Between a wafer pod's door and its cover, a seal must keep particles out, yet let go as soon as the cover is lifted, so that the door stays down. It sits in a groove 3.4 mm wide and 1.7 mm deep, from 1.2 to 4.6 mm inside the door's outline of 262 x 271.6 mm with 35 mm corner radii; the cover's flat ledge comes to rest 3.0 mm above the groove's floor, spans from 5 mm inside that outline to 2.3 mm outside it, and is pressed down by a latch that can spare about 45 N in all. The seal shares the wafers' air in an ISO class 3 room at 15 to 30 °C, and is needed 300 times a year for openers and far more often for pods sold alone.

The force decides the section: 45 N over about 1 m of seal is only 0.045 N/mm. A solid strip 4.4 mm high, squeezed to 3.0 mm, would need some 3.4 x 0.32 x 3.6 = 3.9 N/mm, nearly ninety times as much.

So I use a lip 1 mm thick that leans outward by 49°. The ledge lays it over instead of squeezing it, and its round crest slides. It stands 4.4 mm high when free, so the latch bends it by 1.4 mm. The 45 N is an estimate, still to be tested.

The foot is 1 mm thick and 4.0 mm wide, 0.3 mm a side more than the groove, and grips without glue, which could give off vapour near the wafers.

The material is FKM of 60 Shore A, post-cured and washed for the same reason. The mould parts at the foot, so no flash lies on the lip.

The part in build123d (millimetres):

```python
"""Gasket. FKM of 60 Shore A, post-cured and washed; drawn free. Its lip leans far enough to slide on the shell's ledge, and the latch bends it down with about 45 N.
The unlocked shell's weight bends it only a little, so that the seal parts as soon as the shell is lifted."""

from math import cos, radians, tan
from build123d import *

def slope(angle):
    return tan(radians(angle))


SOFT_GRIP = 0.3  # a side
DOOR_W, DOOR_L, DOOR_R = 262, 271.6, 35  # within the port door of SEMI E19.4
GROOVE_OUT = -1.2
GROOVE_IN = -4.6
GROOVE_R = 0.4
GASKET_H = 4.4
GASKET_FOOT, GASKET_LIP_T, GASKET_LEAN, GASKET_CREST_R = 1, 1, 49, 0.48


def level(z):
    return Plane.XY.offset(z)


def hanging(z):
    """The plane at that height, facing down; its y runs the other way."""
    return Plane((0, 0, z), x_dir=(1, 0, 0), z_dir=(0, 0, -1))


def floors_at(part, z):
    return part.faces().filter_by(Plane.XY).filter_by_position(Axis.Z, z - 0.01, z + 0.01)


def floor_at(part, z):
    """The largest level face at that height."""
    return floors_at(part, z).sort_by(SortBy.AREA)[-1]


def roots(*faces):
    """The edges along which ribs and bosses stand on those faces."""
    return [edge for face in faces for wire in face.inner_wires() for edge in wire.edges()]


def door_plan(z, out=0, hollow=None):
    """The door's outline at height z, stepped out by out; with hollow."""
    with BuildSketch(level(z)) as plan:
        RectangleRounded(DOOR_W + 2 * out, DOOR_L + 2 * out, DOOR_R + out)
        if hollow is not None:
            RectangleRounded(DOOR_W + 2 * hollow, DOOR_L + 2 * hollow, DOOR_R + hollow, mode=Mode.SUBTRACT)
    return plan.sketch


crest = GROOVE_IN + (GASKET_H - GASKET_FOOT) * slope(GASKET_LEAN)
with BuildPart() as gasket:
    for out, mode in ((crest + GASKET_LIP_T / cos(radians(GASKET_LEAN)), Mode.ADD), (crest, Mode.SUBTRACT)):
        with BuildSketch(hanging(GASKET_H)):
            add(door_plan(0, out))
        extrude(amount=GASKET_H - GASKET_FOOT, taper=GASKET_LEAN, mode=mode)
    fillet(gasket.edges().group_by(Axis.Z)[-1], GASKET_CREST_R)
    extrude(door_plan(0, GROOVE_OUT + SOFT_GRIP, GROOVE_IN - SOFT_GRIP), GASKET_FOOT)
    fillet(roots(floor_at(gasket, GASKET_FOOT)), GROOVE_R)
    fillet(gasket.edges().group_by(Axis.Z)[0], GROOVE_R)

result = gasket.part
```
